Between the blower's outlet and the exhaust duct of a robot vacuum there is a gap of 2 mm, and it needs a seal.

Both openings are 16 mm wide and 13 mm high and face each other squarely, to within half a degree. Taking the opening's edges as datum, the blower's rim is 1.5 mm wide at the top and sides. The duct's face is 1.5 mm wide below, 4 mm at the top, and 2.5 and 5.5 mm at the sides. A floor above leaves only 4.5 mm over the opening. The duct is lowered into place beside the blower, so the seal has to slide past the rim.

The blower hangs in rubber grommets and shakes a little; that mustn't reach the duct. The pressure is below 2,700 Pa and the air is filtered. 50,000 a year.

At 2,700 Pa the air pushes on the 16 x 13 mm opening with only 0.6 N, so the seal needs softness and not strength. Foam closes the gap at a light squeeze and passes on little of the blower's shaking.

The ring is 3 mm thick. In the 2 mm gap it is squeezed by a third, which also takes up the half degree between the faces.

Its hole matches the opening, 16 x 13 mm, so no foam stands in the air. The band is 3.5 mm wide, which makes the ring 23 x 20 mm. That is 2 mm more than the blower's narrow rim, so the rim still lands on foam if the blower sits a little off. Above the opening it stays 1 mm below the floor.

A flat ring of even thickness is cut from sheet on a steel-rule die. It is glued to the duct, and goes in with it. Below and at one side it overhangs the duct's face by 2 and 1 mm, so the bond is narrower there.

The model, in CadQuery:

```python
"""Exhaust seal, lying flat, with its thickness along z.

x runs across the robot from its middle, and y is the height above the ground:
the opening spans x = -71 to -55 and y = 26 to 39.
"""

import cadquery as cq

FAN = (-43.5, 47)
FAN_R = 29
FAN_Z = (13.5, 40.5)
FAN_MOUTH = (FAN[0] - FAN_R + 1.5, FAN[0] - 11.5, 26, FAN_Z[1] - 1.5)  # the opening's sides, bottom and top; heights are drawn along y
SEAL_T = 3

x0, x1, y0, y1 = FAN_MOUTH

seal = (
    cq.Workplane("XY")
    .center((x0 + x1) / 2, (y0 + y1) / 2)
    .rect(x1 - x0 + 2 * 3.5, y1 - y0 + 2 * 3.5)
    .rect(x1 - x0, y1 - y0)
    .extrude(SEAL_T)
)

result = seal
```
